A robot's sheet hood has to come down at the right height by itself, so that its screw holes meet the nuts in the frame. Design the small seat that does this; four go inside each hood.

The seat is joined to the hood's wall, which is vertical 1.5 mm aluminium sheet. It lands on the flat top of a frame rail that is 30 mm wide and starts 1.5 mm from the wall's inner face. The rail's edges are rounded, with a radius of 3 or 5 mm, depending on the rail. One of the four lands on a 2 mm sheet edge about 5 mm from the wall.

A hood with its fittings weighs up to 8 kg, and someone may press on it with 500 N. Assume two seats take it all, 290 N each. Outdoors; 160 a year.

An angle is the simplest seat: one leg is welded to the wall, the other lies on the rail. I make it from 5052 like the hood, so it welds to the thin wall and takes the same coat.

Both legs are 20 mm. Where the rail's edge has the larger radius, its flat top starts 6.5 mm from the wall, and the lower leg lies on 13.5 mm of it; it also reaches the sheet edge 5 mm from the wall. With 290 N in the middle of that contact, the lever to the upright leg is 11.25 mm. A length of 30 mm in 2 mm sheet has a section modulus of 20 mm³, so the bend sees 163 MPa, below the sheet's yield of about 190 MPa; the softer metal beside the weld is to be tested.

It is laser-cut and folded once, with no holes. Both legs are equal, so either may go on the wall, but the bend must be at the bottom: upside down, the seat would miss the rail's flat top and the hood would sit too low.

The part in OpenSCAD (millimetres):

```openscad
// Hood rest. An angle inside a hood's wall. Four of them seat the hood with its holes at the height of the nuts.

$fn = 96;

SKIN = 2;    // aluminium sheet
SKIN_R = 2;  // its inside bend radius
HOOD_REST = [20, 30];

leg = HOOD_REST[0];
length = HOOD_REST[1];

// A square with its corner at the origin rounded.
module rounded_corner(size, r) {
    hull() {
        translate([r, r]) circle(r);
        translate([r, 0]) square([size - r, size]);
        translate([0, r]) square([size, size - r]);
    }
}

// Section of a folded sheet, with its outer faces on the axes.
module folded(leg, t, r) {
    difference() {
        rounded_corner(leg, r + t);
        translate([t, t]) rounded_corner(leg, r);
    }
}

rotate([90, 0, 0])
    linear_extrude(length, center = true)
        folded(leg, SKIN, SKIN_R);
```
